Background: the terminal box on top of a hydraulic valve is opened to wire it, then closed against oil and coolant splashes. Positions are from the middle of the box.

The cover has to suit:
- the box rim, 68.6 x 44.4 overall. Beside each of the four valve mounting screws it is notched, from |x| 13.9 to 25.7 and outward from |y| 9.7; its ends reach |y| 14.4. A hex key must still pass the notches;
- four 2.9 tapping screws at (±30.2, ±11.3), into posts that the cover rests on;
- a sponge gasket, 2 mm thick, pressed to 1.3 between the posts;
- a post 3.6 across at (35.6, 0), there so that the cover fits only one way round;
- a lamp lens at (-17.6, 4.5): a triangle with 7.25 mm sides before its corners are rounded to 0.5 mm, one corner toward -x, with 0.1 mm of play all round.

Yearly need: 20,000.

Flat sheet is enough here, because the posts set the gasket's squeeze and the cover only has to bridge between them. Aluminium 5052-H32, 1.2 thick, resists coolant and can be pierced and blanked in one progressive die. Paint protects it further.

The outline follows the rim 0.1 mm inside it: 68.4 x 44.2 overall, with the same four notches, so the mounting screws stay within reach. Its corners are rounded for the die.

Four 3.2 holes take the 2.9 screws. At the +x end a 4 mm circle centred on the post bites 0.6 mm into the edge. The opposite end has no such notch, so the cover will not seat when turned round. Turned over, it still will, because the notch lies on the centreline; the window is then at (-17.6, -4.5), 9 mm from the lamp. So the lens must be glued in from the right face: lay the cover with the notch to the right and the window in the far half, and the outside is up; the lens goes in from below. The triangular window is pierced in the same station as the holes.

CAD program (CadQuery, mm):

```python
"""Lid."""

from math import cos, radians, sin, sqrt
import cadquery as cq

SIDES = (-1, 1)
BOX_X = 34.7
BAY_X = 14.3
BAY_Y = 22.6
NOTCH_Y = 10.1
NOTCH_R = 4.5
POST_X = 25.3
POST_Y = 14.8
CORNER_R = 1
LID_LESS = 0.5
KEY_D = 4
KEY_X = 35.6
LID_SCREWS = [(a * 30.2, b * 11.3) for a in SIDES for b in SIDES]
LID_T = 1.2
LID_HOLE = 3.2
WINDOW, WINDOW_SIDE, WINDOW_R = (-17.6, 4.5), 7.6, 0.6


def rounded(corners, height):
    """A plate from (x, y, corner radius) points."""
    plate = cq.Workplane("XY").polyline([c[:2] for c in corners]).close().extrude(height)
    for x, y, r in corners:
        if r:
            plate = plate.edges("|Z").edges(cq.selectors.NearestToPointSelector((x, y, height / 2))).fillet(r)
    return plate


def whole(quarter):
    """A quarter plan, mirrored both ways."""
    half = quarter + [(-x, y, r) for x, y, r in reversed(quarter)]
    return half + [(-x, -y, r) for x, y, r in half]


def triangle(side, r):
    """Three round corners, one of them toward -x."""
    reach = side / sqrt(3)
    return [(-reach * cos(radians(a)), -reach * sin(radians(a)), r) for a in (0, 120, 240)]


def box_plan(less):
    return whole([(BOX_X - less, POST_Y - less, CORNER_R), (POST_X + less, POST_Y - less, CORNER_R), (POST_X + less, NOTCH_Y - less, NOTCH_R - CORNER_R),
                  (BAY_X - less, NOTCH_Y - less, NOTCH_R), (BAY_X - less, BAY_Y - less, CORNER_R)])


window = rounded(triangle(WINDOW_SIDE, WINDOW_R), LID_T).translate((*WINDOW, 0))
key = cq.Workplane("XY").center(KEY_X, 0).circle(KEY_D / 2).extrude(LID_T)
screws = cq.Workplane("XY").pushPoints(LID_SCREWS).circle(LID_HOLE / 2).extrude(LID_T)

result = rounded(box_plan(LID_LESS), LID_T).cut(window).cut(key).cut(screws)
```
